- Job: close the underside of an RC servo, take the heads of the case screws and support the circuit board.
- Datum: centre of the case, z from the housing's lowest face.
- The middle case stands on it at z 2.5, 34.8 x 14.8 mm there, with a rebate 0.6 mm high that starts 0.5 mm inside the outline.
- Four screws from below on 30.6 x 10.6 mm: 1.7 mm thread, heads 3.2 x 1.4 mm that bear at z 1.5 and may not stand proud.
- Board 32.2 x 12.3 x 0.8 mm, with notches of 5.6 mm diameter round the four screws; underside at z 1.7, pressed upward by a 1 mm foam pad, 12 x 9 mm, that should be squeezed by about 30%.
- Rubber lead bush at the -x end, 6.0 mm wide and reaching down to z 1.8 when free; the case squeezes it to 5.6 mm and z 2.0.
- The servo is tilted, lead first, into a 35.5 mm long opening in a plate up to 3 mm thick.
- Dust must stay out. 60,000 a year.

This is a shallow tray in PA6-GF30, injection moulded with half a degree of draft on its outer walls.

The foam sets the floor: 1 mm thick, it leaves 0.7 mm under the board, so the 1 mm pad is squeezed by 0.3 mm.

The screw heads sit in corner notches 1.5 mm deep and end 0.1 mm inside the bottom face. The notches open to the sides, because a wall outside them would be too thin to mould. A solid block at each corner leaves 1 mm of plastic under each head.

A 0.5 mm lip enters the middle case's rebate and breaks off at the corner blocks and at the lead's end. There the rim has a notch for the lower part of the bush. The outer bottom edge is rounded to 0.9 mm, which shortens the case on the diagonal as it tilts into the frame.

The part in build123d (millimetres):

```python
"""Bottom cover."""

import math
from build123d import *

LENGTH = 35
WIDTH = 15
CORNER = 1.2
WALL = 1.0
DRAFT = 0.5
SLOPE = math.tan(math.radians(DRAFT))
BOTTOM_SEAM, DECK = 2.5, 15.5  # heights of the two seams; the gear deck is level with the upper one
SEAM_BREAK = 0.15
LIP_SET = 0.55
LIP_H = 0.5
LIP_BREAK = 5.2
RELIEF = 0.1
INSIDE_R = 0.3
BOTTOM_R = 0.9  # lets the case tilt into a 35.5 opening in a frame up to 3 thick
END_PLAY = 0.05
SCREW_X, SCREW_Y = 30.6, 10.6
SCREW_CLEAR = 1.9
SCREW_SEAT = 1.5
HEAD_ROOM_D = 3.5
CORNER_BLOCK_D = 5.2
WIRE_D = 1.3
BUSH_W = 5.6
BUSH_H = 2.4
LEAD_Z = BOTTOM_SEAM + WIRE_D / 2 + END_PLAY  # the lead lies on the board and leaves straight
ON_BASE = (Align.CENTER, Align.CENTER, Align.MIN)
WAIST = (DECK - BOTTOM_SEAM) * SLOPE  # the middle case narrows by this on each side toward the bottom


def level(z):
    return Plane.XY.offset(z)


def at_height(shapes, z):
    """Those edges or faces that lie flat at height z."""
    return ShapeList(s for s in shapes if abs(s.bounding_box().min.Z - z) < 1e-3 and abs(s.bounding_box().max.Z - z) < 1e-3)


def case_outline(inset=0.0):
    with BuildSketch() as outline:
        RectangleRounded(LENGTH - 2 * inset, WIDTH - 2 * inset, max(CORNER - inset, 0.4))
    return outline.sketch


def corner_posts(play=0.0):
    """Where the lips of the stepped joints break off."""
    with BuildSketch() as outline:
        with GridLocations(SCREW_X, SCREW_Y, 2, 2):
            Rectangle(LIP_BREAK - 2 * play, LIP_BREAK - 2 * play)
    return outline.sketch


def lip_outline(inset):
    """The lip of a stepped joint, along the four walls between the corner posts."""
    with BuildSketch() as outline:
        add(case_outline(inset + LIP_SET))
        add(case_outline(inset + WALL + END_PLAY), mode=Mode.SUBTRACT)
        add(corner_posts(), mode=Mode.SUBTRACT)
    return outline.sketch


with BuildPart() as cover:
    with BuildSketch(level(BOTTOM_SEAM)):
        add(case_outline(WAIST))
    extrude(amount=-BOTTOM_SEAM, taper=DRAFT)
    fillet(at_height(cover.edges(), 0), BOTTOM_R)
    chamfer(at_height(cover.edges(), BOTTOM_SEAM), SEAM_BREAK)
    with BuildSketch(level(BOTTOM_SEAM)):
        add(case_outline(WAIST + WALL + END_PLAY))
    extrude(amount=WALL - BOTTOM_SEAM, mode=Mode.SUBTRACT)
    fillet(at_height(cover.edges(), WALL), INSIDE_R)

    # Corner blocks
    with BuildSketch(level(BOTTOM_SEAM)):
        with GridLocations(SCREW_X, SCREW_Y, 2, 2):
            Circle(CORNER_BLOCK_D / 2)
        add(case_outline(WAIST + LIP_SET), mode=Mode.INTERSECT)
    extrude(amount=WALL - BOTTOM_SEAM)

    # Lip, open at the cable bush, and the lower part of the bush's notch
    with BuildSketch(level(BOTTOM_SEAM)):
        add(lip_outline(WAIST))
        with Locations((-LENGTH / 2, 0)):
            Rectangle(4 * WALL, WIDTH, mode=Mode.SUBTRACT)
    extrude(amount=LIP_H)
    with Locations((-LENGTH / 2, 0, LEAD_Z)):
        Box(2 * (WAIST + WALL + RELIEF), BUSH_W, BUSH_H, mode=Mode.SUBTRACT)

    # The screw heads lie in notches at the corners
    with BuildSketch():
        with Locations((SCREW_X / 2 - HEAD_ROOM_D / 2, SCREW_Y / 2 - HEAD_ROOM_D / 2)):
            RectangleRounded(2 * HEAD_ROOM_D, 2 * HEAD_ROOM_D, HEAD_ROOM_D / 2, align=(Align.MIN, Align.MIN))
        mirror(about=Plane.XZ)
        mirror(about=Plane.YZ)
    extrude(amount=SCREW_SEAT, mode=Mode.SUBTRACT)
    with GridLocations(SCREW_X, SCREW_Y, 2, 2):
        Cylinder(SCREW_CLEAR / 2, BOTTOM_SEAM, align=ON_BASE, mode=Mode.SUBTRACT)

result = cover.part
```
